Link from shoulder to elbow of a dough-scoring arm. Datum: shoulder axis, link upright, X forward, Y left; the elbow is 945 mm up.

- Left, Y 118: a reducer drives it with up to 11,700 N·m. Pilot 140, eighteen M12 screws of class 12.9 on a 200 circle, 10 mm dowel.
- Right: a crank turns in a bearing 110 across, Y −58 to −24, loaded with 28 kN in a crash. The crank's hub begins at Y −72.
- Elbow: the upper arm's hub is 200 wide and turns in bearings 95 across, backs at Y ±117. Other parts turn outside Y ±151.
- The upper arm folds forward to 25°. Behind, a rod's centreline comes within 169 mm.
- Overrun buffers 84 × 28 push with 54 kN at radius 192.
- Smaller buffers, 44 × 44 with an M8 screw each, end the fold: two behind at Z 340 catch the crank at 23.5°, and two at Y ±73, 240 mm from the elbow, catch the upper arm's tail at 156.5°.
- Left of the lug the frame's plate begins at Y 140. With the link upright, an 8 mm pin goes through it into the lug, at radius 200 and 73° up from X.

Four hoses and cables, up to 19 thick, and an earth wire pass from shoulder to elbow. A clamp inside the link holds them at Z 505, on four M6 screws from behind, 44 apart in Y and 20 in Z. Washed daily; 500 a year.

The arm bends as it lifts and twists when the swing stops, so I make it a closed box. Ductile iron, sand cast, gives box, ears and fork in one piece. The walls are 14 mm, and windows in the sides seat the core.

The foot has two ears with an open arch between them, where the lines enter; they leave through an opening at the root of the fork. The left ear takes the reducer. Eighteen screws at about 60 kN, with friction 0.15, hold 18 × 60 × 0.15 × 0.1 = 16 kN·m. The right ear runs fully round the crank's bearing with a 27 mm wall.

The fork is 208 mm wide inside, 4 mm clear of the hub on each side. A hollow in the front lets the upper arm fold in. A lug at the shoulder carries the overrun buffers, and pads on the link's back carry the four smaller ones. The seats of each axis are bored in one set-up, which keeps them in line.

The part in CadQuery (millimetres):

```python
"""Lower arm."""

import math
import cadquery as cq

LOWER_ARM = 945
DRAFT = 1.5
STOCK = 3
LEAD = 1
P7 = 0.04
H7 = 0.02
PITCH = {3: 0.5, 4: 0.7, 5: 0.8, 6: 1, 8: 1.25, 10: 1.5, 12: 1.75, 14: 2, 16: 2, 20: 2.5, 24: 3}
LEFT = (0, 1, 0)
RIGHT = (0, -1, 0)
AFT = (-1, 0, 0)
SIDES = (1, -1)  # left, right
DOWEL_D = 10
DOWEL_DEEP = 10
BUFFER_HIGH = 22
DOWEL_ANGLE = 90
OUTPUT_Y = 118
OUTPUT_PILOT = 140
OUTPUT_PCD = 200
OUTPUT_ANGLES = [post + 13 * (k - 2.5) for post in (60, 180, 300) for k in range(6)]
LOWER_CLAMP, LOWER_CLAMP_SCREWS, LOWER_PAD = (-22, 0, 505), [(sx * 10, sy * 22) for sx in SIDES for sy in SIDES], -60
HUB_EARTHS = [(side * 9, 66, 0) for side in SIDES]
LOWER_WALL = 14
LOWER_ROWS = [(60, -76, 143, -65, 108, 7), (150, -70, 144, -65, 107, 9), (220, -60, 143, -70, 105, 11), (300, -53, 141, -102, 102, 13), (450, -46, 134, -100, 100, 15),
              (570, -45, 125, -103, 103, 15), (680, -48, 115, -120, 120, 13), (780, -54, 105, -135, 135, 11), (860, -60, 93, -140, 140, 9), (945, -71, 71, -141, 141, 6)]
FORK_GAP = 104
FORK_FACE = 150
ELBOW_CUP = 117
EAR_R, EAR_SLOPE, EAR_FACE, EAR_BOSS, EAR_CAP = 82, 57, -68, -12, (100, 10)  # the lower arm's right ear, round the crank's bearing
CRANK_BEARING, CRANK_BEARING_Y, EAR_GROOVE = (60, 110, 34, 2), -58, (114, 4.15)  # it bears 28 kN when axis 1 stops hard; groove DIN 472, size 110
EAR_FLOOR = CRANK_BEARING_Y + CRANK_BEARING[2]
LUG_FLANKS, LUG_R, LUG_LONG, LUG_ROOT, LUG_TOP = (82, 64), 192, 88, 98, 137  # the lower arm's stop lug: angles of its flanks, radius, and y
ARM_BUFFER_Y = 123
ARM_BUFFER_SCREWS = ((-26, 0), (26, 0))
ELBOW_STOP = 66.5
TAIL_STRIKE = 240
LEAN_PIN = (200, sum(LUG_FLANKS) / 2)
ZERO_PIN_D = 8
CRANK_BUFFERS = [(-62, 20, 340), (-62, -82, 340)]


def polar(r, angle, about=(0, 0)):
    return about[0] + r * math.cos(math.radians(angle)), about[1] + r * math.sin(math.radians(angle))


def circle(d, angles, about=(0, 0)):
    return [polar(d / 2, a, about) for a in angles]


def beside(y, spots):
    return [(x, y, z) for x, z in spots]


def outward(side, y=0, spot=(0, 0)):
    """A place whose z points to the robot's left (1) or right (-1), and whose y points up."""
    return cq.Location((spot[0], y, spot[1]), (90, 0, 90 + 90 * side))


ARM_BUFFERS = [outward(-1, LUG_ROOT) * cq.Location((0, 0, 0), (0, 0, angle)) * cq.Location((LUG_R, 0, 0), (-side * (90 + DRAFT), 0, 0)) * cq.Location((0, side * (ARM_BUFFER_Y - LUG_ROOT), 0))
               for side, angle in zip(SIDES, LUG_FLANKS)]
ELBOW_BUFFERS = [cq.Location((0, 0, LOWER_ARM), (0, -ELBOW_STOP, 0)) * cq.Location((-TAIL_STRIKE, side * 73, -BUFFER_HIGH)) for side in SIDES]


def outline(workplane, corners):
    """A closed wire through corners (u, v), or (u, v, radius) where they are rounded."""
    if sum(a[0] * b[1] - a[1] * b[0] for a, b in zip(corners, corners[1:] + corners[:1])) < 0:
        corners = corners[::-1]
    points, turns = [cq.Vector(c[0], c[1], 0) for c in corners], []
    for corner, before, at, after in zip(corners, points[-1:] + points, points, points[1:] + points[:1]):
        r = sum(corner[2:])
        if r:
            back, on = (before - at).normalized(), (after - at).normalized()
            half = back.getAngle(on) / 2
            turns.append((at + back * (r / math.tan(half)), at + (back + on).normalized() * (r / math.sin(half) - r), at + on * (r / math.tan(half))))
        else:
            turns.append((at,))
    wire = workplane.moveTo(turns[0][0].x, turns[0][0].y)
    for turn, following in zip(turns, turns[1:] + turns[:1]):
        if turn[1:]:
            wire = wire.threePointArc(turn[1], turn[2])
        wire = wire.lineTo(following[0].x, following[0].y)
    return wire.close()


def oblong(centre, long, wide, radius, angle=0):
    """The corners of a rounded rectangle."""
    c, s = math.cos(math.radians(angle)), math.sin(math.radians(angle))
    return [(centre[0] + u * c - v * s, centre[1] + u * s + v * c, radius)
            for u, v in ((-long / 2, -wide / 2), (long / 2, -wide / 2), (long / 2, wide / 2), (-long / 2, wide / 2))]


def slab(corners, low, high, parting=None, edge=4, at=cq.Location()):
    """A cast plate: the corners give its outline at the parting, from which it is drafted; its free edges are rounded."""
    parting = (low + high) / 2 if parting is None else parting
    halves = []
    if low < parting:
        halves.append(outline(cq.Workplane("XY"), corners).extrude(parting - low, taper=DRAFT).mirror("XY"))
    if high > parting:
        halves.append(outline(cq.Workplane("XY"), corners).extrude(high - parting, taper=DRAFT))
    plate = halves[0]
    for half in halves[1:]:
        plate = plate.union(half)
    if edge:
        plate = plate.faces("|Z").filter(lambda f: abs(f.Center().z) > 0.1).edges().fillet(edge)
    return cq.Workplane(obj=plate.val().moved(at * cq.Location((0, 0, parting))))


def cheek(corners, right, left, parting=None, edge=4):
    """A slab that stands upright: its outline is in X and Z, its thickness runs along Y."""
    return slab(corners, -left, -right, None if parting is None else -parting, edge, outward(-1))


def prism(corners, plane, start, end):
    return outline(cq.Workplane(plane).workplane(offset=start), corners).extrude(end - start)


def turned(*profile, at=cq.Location()):
    """A solid of revolution about z, through corners (r, z)."""
    piece = outline(cq.Workplane("XZ"), profile).revolve(360, (0, 0, 0), (0, 1, 0))
    return cq.Workplane(obj=piece.val().moved(at))


def boss(d, high, at, edge=3, draft=3):
    """A drafted round boss that rises from its place."""
    return turned((0, 0), (d / 2, 0), (d / 2 - high * math.tan(math.radians(draft)), high, edge), (0, high), at=at)


def evened(rows, count):
    """Rows at even steps, on curves that pass through the given ones without overshoot."""
    rates = [[(v - u) / (b[0] - a[0]) for u, v in zip(a, b)] for a, b in zip(rows, rows[1:])]
    slopes = [rates[0], *([2 * p * q / (p + q) if p * q > 0 else 0 for p, q in zip(a, b)] for a, b in zip(rates, rates[1:])), rates[-1]]
    out = []
    for i in range(count):
        x = rows[0][0] + i * (rows[-1][0] - rows[0][0]) / (count - 1)
        k = max(j for j in range(len(rows) - 1) if rows[j][0] <= x)
        h = rows[k + 1][0] - rows[k][0]
        t = (x - rows[k][0]) / h
        out.append([(1 + 2 * t) * (1 - t) ** 2 * a + t * (1 - t) ** 2 * h * p + t * t * (3 - 2 * t) * b + t * t * (t - 1) * h * q for a, b, p, q in zip(rows[k], rows[k + 1], slopes[k], slopes[k + 1])])
    return out


def lofted(sections):
    return cq.Workplane(obj=cq.Solid.makeLoft([section.val() for section in sections]))


def less(body, *rooms):
    for room in rooms:
        body = body.cut(room)
    return body


class Cut:
    def __init__(self, kind, name, spots, way, d, depth=STOCK + 1, lead=LEAD):
        self.kind, self.name, self.spots, self.way = kind, name, spots, way
        self.d, self.depth, self.lead = d, depth, lead


def pilot_hole(cut):
    """Diameter and depth of the hole that is drilled first."""
    if cut.kind == "ream":
        return cut.d - (0.2 if cut.d < 13 else 0.5), cut.depth + 0.5
    pitch = PITCH[cut.d]
    return round(cut.d - pitch + 0.01, 1), cut.depth + 2 * pitch


def cutter(cut):
    r, deep = cut.d / 2, cut.depth
    if cut.kind in ("face", "back"):
        deep = deep if cut.kind == "face" else -deep
        return turned((0, 0), (r, 0), (r, deep), (0, deep))
    if cut.kind in ("bore", "through") and cut.lead:
        return turned((0, 0.5), (r + LEAD + 0.5, 0.5), (r, -LEAD), (r, -deep), (0, -deep))
    if cut.kind in ("bore", "through"):
        return turned((0, 1), (r, 1), (r, -deep), (0, -deep))
    if cut.kind == "drill":
        return turned((0, 3), (r, 3), (r, -deep), (0, -deep - 0.6 * r))
    core, drilled = pilot_hole(cut)
    return turned((0, 1), (r, 1), (r, -deep), (core / 2, -deep), (core / 2, -drilled), (0, -drilled - 0.3 * core))


def cutters(cuts):
    tools = []
    for cut in cuts:
        tool = cutter(cut).val()
        way = cq.Vector(*cut.way)
        across = way.cross(cq.Vector(1, 1, 1))
        tools += [tool.moved(cq.Location(cq.Plane(cq.Vector(*spot), across, way))) for spot in cut.spots]
    return cq.Workplane("XY").newObject(tools)


def cut_at(place, kind, name, spots, *sizes):
    """A Cut in a slanted face, whose place has z pointing out of the metal."""
    plane = cq.Plane(place)
    return Cut(kind, name, [plane.toWorldCoords((u, v, 0)).toTuple() for u, v in spots], plane.zDir.toTuple(), *sizes)


def lower_section(z, back, front, right, left, crown, wall=0):
    back, front, right, left, r = back + wall, front - wall, right + wall, left - wall, 10 if wall else 15
    return outline(cq.Workplane("XY", origin=(0, 0, z)),
                   [(back, 0), (back + crown, right, r), (front - crown, right, r), (front, 0), (front - crown, left, r), (back + crown, left, r)])


def scoop(grow=0):
    """The hollow in the lower arm's front into which the upper arm folds."""
    half = FORK_GAP - 1 + grow
    return prism([(-grow, 0), (10 - grow, -half, 48 + grow), (160, -half), (160, half), (10 - grow, half, 48 + grow)],
                 cq.Plane.named("XY", (118, 0, 636)).rotated((0, -28, 0)), -60, 260)


def hub_pad():
    return lofted([outline(cq.Workplane("XZ", origin=(0, y, 0)), oblong((0, 0), long, wide, 5)) for y, long, wide in ((HUB_EARTHS[0][1], 58, 28), (84, 88, 60))])


def hub_recess():
    """The sunk middle of the hub's inner face, and the ring of dimples round it."""
    recess = turned((0, 70), (122, 70), (122, 77), (78, 77), (74, 81), (0, 81), at=outward(1))
    for spot in HUB_RING:
        recess = recess.union(boss(19, 5, outward(1, 76, spot), 0, 10))
    return less(recess, hub_pad())


def ear_boss():
    return turned((0, -32), (78, -32), (77, -20, 3), (69, -20), (68, EAR_BOSS, 3), (0, EAR_BOSS), at=outward(1))


def lower_arm_skin():
    arm = lofted([lower_section(*row) for row in evened(LOWER_ROWS, 34)])
    for side in SIDES:
        arm = arm.union(turned((0, 0), (74, 0), (72, 46, 7), (63, 46), (62, FORK_FACE + STOCK - 99), (0, FORK_FACE + STOCK - 99), at=outward(side, side * 99, (0, LOWER_ARM))))
    arm = arm.union(turned((0, 78), (138, 78, 5), (137, 112, 4), (127, 112), (126, OUTPUT_Y + STOCK), (0, OUTPUT_Y + STOCK), at=outward(1)))
    heel = (-EAR_R, -EAR_R / math.tan(math.radians(90 - EAR_SLOPE) / 2))  # where the two edges meet that touch the ear's round
    arm = arm.union(cheek([(*heel, EAR_R), (*polar(400, EAR_SLOPE, heel), 20), (132, 130, 10), (-62, 130, 10), (-EAR_R, 40, 60)], EAR_FACE, -28, -34, 5))
    arm = arm.union(ear_boss()).union(hub_pad())
    arm = arm.union(cheek([(*polar(LUG_R + side * end * LUG_LONG / 2, angle), 4) for side, angle in zip(SIDES, LUG_FLANKS) for end in SIDES], LUG_ROOT, LUG_TOP, LUG_ROOT, 2))  # stop lug
    for at in ELBOW_BUFFERS:
        arm = arm.union(slab(oblong((0, 0), 56, 49, 8), -55, 0, -55, 2, at=at))  # pads for the tail's buffers
    arm = arm.union(prism(oblong((-29, 340), 154, 96, 10), "YZ", CRANK_BUFFERS[0][0], -32))  # pad for the crank's buffers
    return arm.union(prism(oblong(LOWER_CLAMP[1:], 72, 68, 10), "YZ", LOWER_PAD, -35))  # pad for the screws of the harness clamp


def lower_arm_rooms():
    hollow = lofted([lower_section(*row, LOWER_WALL) for row in evened(LOWER_ROWS, 35)[2:29]])
    return [less(hollow, scoop(LOWER_WALL), prism(oblong((30, 110), 300, 110, 5), "XZ", 26, 120), prism(oblong((30, 140), 300, 150, 5), "XZ", -130, -77),
                 prism(oblong(LOWER_CLAMP[1:], 90, 44, 8), "YZ", LOWER_PAD, LOWER_CLAMP[0])),
            less(prism([(-27, -20), (77.5, -20), (77.5, 133, 14), (-27, 133, 14)], cq.Plane.named("YZ").rotated((8, 0, 0)), -130, 160), hub_pad(), ear_boss()),  # arch between the foot's ears
            prism(oblong((36, 24), 150, 90, 20), "XY", 70, 150),
            prism([(-FORK_GAP, 1040), (-FORK_GAP, 805, 45), (FORK_GAP, 805, 45), (FORK_GAP, 1040)], "YZ", -100, 130),
            scoop(),
            prism(oblong((0, 780), 96, 190, 40), "YZ", -90, 2),  # the harness leaves here
            cheek(oblong((40, 548), 79, 220, 28, 3), -150, 150, edge=0),
            hub_recess()]


def output_cuts(side, thread):
    """The face for a shoulder reducer's carrier. The screws pass through the carrier from the motor's side, where a straight driver reaches them"""
    y, way = side * OUTPUT_Y, (0, side, 0)
    return [Cut("face", "reducer face", [(0, y, 0)], way, 260),
            Cut("bore", "reducer pilot", [(0, y, 0)], way, OUTPUT_PILOT + H7, 8),
            Cut("tap", "output screws", beside(y, OUTPUT_HOLES), way, 12, thread),
            Cut("ream", "output dowel", beside(y, circle(OUTPUT_PCD, [DOWEL_ANGLE])), way, DOWEL_D, DOWEL_DEEP + 1)]


OUTPUT_HOLES = circle(OUTPUT_PCD, [DOWEL_ANGLE + a for a in OUTPUT_ANGLES])
HUB_RING = OUTPUT_HOLES + circle(OUTPUT_PCD, [DOWEL_ANGLE + gap + 14 * k for gap in (0, 120, 240) for k in (-1, 0, 1)])
LOWER_ARM_CUTS = [
    *output_cuts(1, 44),
    *[cut for side in SIDES for cut in (
        Cut("face", "fork", [(0, side * FORK_FACE, LOWER_ARM)], (0, side, 0), 130),
        Cut("bore", "bearing seat", [(0, side * FORK_FACE, LOWER_ARM)], (0, side, 0), 95 - P7, FORK_FACE - ELBOW_CUP),
        Cut("bore", "V-ring room", [(0, side * ELBOW_CUP, LOWER_ARM)], (0, side, 0), 86, 9, lead=0),
        Cut("through", "shaft way", [(0, side * (ELBOW_CUP - 9), LOWER_ARM)], (0, side, 0), 73, 6, lead=0))],
    Cut("bore", "crank bearing seat", [(0, EAR_FACE, 0)], RIGHT, CRANK_BEARING[1] - P7, EAR_FLOOR - EAR_FACE),
    Cut("back", "circlip groove", [(0, CRANK_BEARING_Y - EAR_GROOVE[1], 0)], RIGHT, *EAR_GROOVE),
    Cut("through", "cap seat", [(0, EAR_FLOOR, 0)], RIGHT, EAR_CAP[0], EAR_BOSS - EAR_FLOOR + 1, lead=0),
    *[cut_at(at, "tap", "arm buffer", ARM_BUFFER_SCREWS, 6, 12) for at in ARM_BUFFERS],
    *[cut_at(at, "tap", "elbow buffer", [(0, 0)], 8, 15) for at in ELBOW_BUFFERS],
    Cut("tap", "crank buffers", CRANK_BUFFERS, AFT, 8, 15),
    Cut("drill", "harness clamp", [(LOWER_PAD, y, LOWER_CLAMP[2] + z) for z, y in LOWER_CLAMP_SCREWS], AFT, 6.6, LOWER_CLAMP[0] - LOWER_PAD + 1),
    Cut("tap", "earth", HUB_EARTHS, RIGHT, 6, 9),
    Cut("ream", "zero of axis 2", beside(LUG_TOP, [polar(*LEAN_PIN)]), LEFT, ZERO_PIN_D, 12),
]
skin = lower_arm_skin()
rooms = lower_arm_rooms()
cuts = LOWER_ARM_CUTS

casting = less(skin, *rooms)
casting = casting.cut(cutters([c for c in cuts if c.kind in ("face", "back")]))
casting = casting.cut(cutters([c for c in cuts if c.kind not in ("face", "back")]))

result = casting
```
